- Keeps a lithium battery in place in a window cleaning robot that is posted to buyers, and keeps the circuit board above it off the cells.
- Datum: middle of the battery's top face, z = 0.
- Battery: 54 x 26 mm, 62 g, with edges rounded by 2 mm. Soft foam below pushes it up and leaves it room to swell.
- Two posts of the chassis, tops at z = 0, at x = ±31.2 mm, y = -1 mm, with pilot holes for 2.9 mm screws.
- Circuit board: underside at z = 2.4 mm, with holes of 3.2 mm above the same posts. The same screws should hold it.
- No sharp edge or point may press on the cells.
- 50,000 a year.

Only 2.4 mm lies between battery and board, and both need holding at the same two posts. One flat ABS moulding does it: a plate 1.4 mm thick that covers nearly the whole top of the battery, 53 x 24 mm. A narrow band would press on a strip of the cells when a parcel is dropped; the plate spreads the load and shields them from solder joints. Its corners are rounded by 2 mm.

At each end an ear reaches out to a post. A boss on it, 6.4 mm across, rises to 2.4 mm and carries the board, which leaves 1 mm of air above the plate. One screw passes through board, boss and ear into the post, so the battery needs no screws of its own.

The plate sits 1 mm off the line of the screws, to lie centred on the battery. The underside is flat, and the mould parts there, with the bosses in the core, so it needs no slides.

The model, in build123d:

```python
"""Battery strap. Holds the battery down over its whole face, shields it from the main board, and carries that on its two bosses.

Here y = 0 is the line of the screws, which is y = -1 from the middle of the battery; x and z are as in the brief."""

import math
from build123d import *

WALL = 2
DRAFT = 1
SLOPE = math.tan(math.radians(DRAFT))
BASE = (Align.CENTER, Align.CENTER, Align.MIN)
BIG_CLEAR = 3.2
BIG_BOSS = 6
BAND_LOW = 17
FLOOR = BAND_LOW + WALL
BATTERY_AT, BATTERY_L, BATTERY_W, BATTERY_H = (81.5, 44.5), 54, 26, 20.6  # four cells of 5 x 25 x 48 and their protection board, wrapped
BATTERY_LOW = FLOOR + 3
STRAP_T = 1.4
STRAP_POSTS = [(BATTERY_AT[0] + s * 31.2, BATTERY_AT[1] - 1) for s in (-1, 1)]
MAIN_Z = 45


def post(d, tip, root, mode=Mode.ADD):
    """A round boss or core, d across at the level tip and drafted toward the level root."""
    radii = d / 2, d / 2 + abs(tip - root) * SLOPE
    with Locations((0, 0, min(tip, root))):
        Cone(*(radii if tip < root else radii[::-1]), abs(tip - root), align=BASE, mode=mode)


ends = [(x - BATTERY_AT[0], 0) for x, _ in STRAP_POSTS]
high = MAIN_Z - BATTERY_LOW - BATTERY_H
with BuildPart() as strap:
    with BuildSketch():
        SlotCenterToCenter(2 * ends[1][0], 7.4)
        with Locations((0, BATTERY_AT[1] - STRAP_POSTS[0][1])):
            RectangleRounded(BATTERY_L - 1, BATTERY_W - 2, 2)
    extrude(amount=STRAP_T, taper=DRAFT)
    with Locations(*ends):
        post(BIG_BOSS + 0.4, high, STRAP_T)
        post(BIG_CLEAR, 0, high, Mode.SUBTRACT)

result = strap.part
```
